On a toy turret, up to five stretched rubber bands hang in the top gaps of a gear. A worm lets the gear turn forward, and every tooth that passes over the top frees one band.

Measured from the gear's axis:
- Worm axis 16 mm below, at right angles. Single start, module 1, pitch radius 4, tip radius 4.9, root radius 3.1 mm, made of PA6.
- One worm turn must free exactly one band.
- The gear is fixed on a 4.75 mm cross axle, between side beams 8.1 mm apart.
- A bearing block close behind is cut away for the teeth to a radius of 13.2 mm, over a width of 4.8 mm.
- Bands pull 15 N forward in all; the worm holds up to 15 N at one tooth.
- Children will also use the gear in other models, with 4.9 mm pin holes on an 8 mm square round the axle. The snap pins have a 5.75 mm collar, 0.75 mm deep on the gear's side, and lips that catch 6.3 mm beyond it.

5,000 a year.

The distance to the worm leaves a pitch radius of 16 − 4 = 12 mm, so module 1 gives 24 teeth. One worm turn is then one tooth, 15°, and one band.

I shorten the teeth to a 12.7 mm tip radius. A full 13 mm tip would cut into the worm's root; this leaves 0.2 mm there and 0.5 mm to the bearing block. The teeth are 3.8 mm wide, 0.5 mm clear on each side of the block's relief. One tooth under 15 N sees about 15 / (3.8 × 1 × 0.34) = 12 MPa.

Acetal slides well on the PA6 worm, and injection moulding forms the teeth, the cross hole and the four pin holes together. The disc is a 1.5 mm web inside a thin rim, with tubes round the holes, so the walls cool evenly and the teeth stay round. The hub is 7.8 mm long, which keeps the gear centred between the side beams with 0.3 mm of play.

Both ends of the hub are sunk round each pin hole to 5.9 mm diameter, 0.9 mm deep, level with the tubes, so that the snap pins seat. A collar needs 3.3 + 2.88 = 6.18 mm from the axle to pass a plain hub end, but the holes lie at 5.66 mm, so a pin would stop 0.9 mm above its 6 mm tube and its lips would stay inside the hole. In the sink the collar rests on the tube, and the lips catch 0.3 mm past its far end. That leaves 0.5 mm of wall beside the cross hole.

The model, in CadQuery:

```python
"""Band gear. 24 teeth of module 1, with four pin holes round a cross hole."""

import math
import cadquery as cq

GRID = 8
THICK = 7.9
HOLE = 4.9
TUBE_D = 6.9
RECESS = 5.9  # room for a snap pin's 5.75 collar
WEB = 1.5
DRAFT = 0.6
SOCKET_D, SOCKET_FREE, SOCKET_ARM = 4.67, 4.85, 1.88  # a cross hole is 0.08 tight over one arm and free over the other, so its wall springs oval (9 to 18 MPa)
HALF_BUSH_D = 7
BAND_TEETH, BAND_FACE, BAND_TIP = 24, 3.8, 12.7  # module 1


def polar(radius, degrees):
    return (radius * math.cos(math.radians(degrees)), radius * math.sin(math.radians(degrees)))


def slope(height, degrees=DRAFT):
    return height * math.tan(math.radians(degrees))


def cross(across, arm):
    """Section of a cross axle or a cross hole."""
    r, a = across / 2, arm / 2
    end = math.sqrt(r**2 - a**2)
    return (
        cq.Workplane("XY")
        .moveTo(end, -a)
        .threePointArc((r, 0), (end, a))
        .lineTo(a, a)
        .lineTo(a, end)
        .threePointArc((0, r), (-a, end))
        .lineTo(-a, a)
        .lineTo(-end, a)
        .threePointArc((-r, 0), (-end, -a))
        .lineTo(-a, -a)
        .lineTo(-a, -end)
        .threePointArc((0, -r), (a, -end))
        .lineTo(a, -a)
        .close()
    )


def cross_socket(deep):
    """The room of a cross hole from z = 0 up: a lead-in at its mouth, draft to its far end, and two straight lands that grip."""
    lands = (
        cq.Workplane("XZ")
        .polyline([(SOCKET_D / 2 + 0.3, -0.1), (SOCKET_D, -0.1), (SOCKET_D, deep + 1), (SOCKET_D / 2, deep + 1), (SOCKET_D / 2, 0.5)])
        .close()
        .revolve(360, (0, 0), (0, 1))
        .intersect(cq.Workplane("XY").box(2 * SOCKET_D, SOCKET_ARM + 0.7, 4 * deep))
    )
    return (
        cross(SOCKET_FREE + 2 * slope(deep), SOCKET_ARM + 2 * slope(deep))
        .extrude(deep, taper=DRAFT)
        .cut(lands)
        .union(cq.Workplane(obj=cq.Solid.makeCone(1.9, 1.2, 0.5)))
    )


def teeth(module, count, shift=0.0, tip=None, backlash=0.05, depth=1.3):
    """Outline of a 20 degree involute gear with a tooth on +x; under the base circle the flanks are radial."""
    pressure = math.radians(20)
    pitch, base = module * count / 2, module * count / 2 * math.cos(pressure)
    tip, root = tip or pitch + module * (1 + shift), pitch - module * (depth - shift)
    involute = lambda angle: math.tan(angle) - angle
    thickness = module * (math.pi / 2 + 2 * shift * math.tan(pressure)) - backlash
    half = lambda r: math.degrees(thickness / (2 * pitch) + involute(pressure) - involute(math.acos(min(base / r, 1))))
    middle = (base + tip) / 2
    outline = cq.Workplane("XY").moveTo(*polar(root, -half(base)))
    for k in range(count):
        turn = k * 360 / count
        outline = (
            outline.lineTo(*polar(base, turn - half(base)))
            .threePointArc(polar(middle, turn - half(middle)), polar(tip, turn - half(tip)))
            .lineTo(*polar(tip, turn + half(tip)))
            .threePointArc(polar(middle, turn + half(middle)), polar(base, turn + half(base)))
            .lineTo(*polar(root, turn + half(base)))
        )
        if k < count - 1:
            outline = outline.lineTo(*polar(root, turn + 360 / count - half(base)))
    return outline.close()


gear = (
    teeth(1, BAND_TEETH, tip=BAND_TIP, backlash=0.15, depth=1.25)
    .extrude(BAND_FACE / 2)
    .cut(cq.Workplane("XY", origin=(0, 0, WEB / 2)).circle(9.5).extrude(BAND_FACE))
    .union(cq.Workplane("XY").rarray(GRID, GRID, 2, 2).circle(TUBE_D / 2).extrude(3))
    .union(cq.Workplane("XY").circle(HALF_BUSH_D / 2).extrude(3))
    .union(cq.Workplane("XY").circle(3.3).extrude(THICK / 2 - 0.05))
    .cut(cq.Workplane("XY").rarray(GRID, GRID, 2, 2).circle(HOLE / 2).extrude(THICK))
)

# the hub's end is sunk level with the tubes, so that a pin's collar seats
gear = gear.cut(cq.Workplane("XY", origin=(0, 0, 3)).rarray(GRID, GRID, 2, 2).circle(RECESS / 2).extrude(THICK))

socket = cross_socket(THICK / 2 - 0.05).rotate((0, 0, 0), (1, 0, 0), 180).translate((0, 0, THICK / 2 - 0.05))
result = gear.cut(socket).mirror("XY", union=True)
```
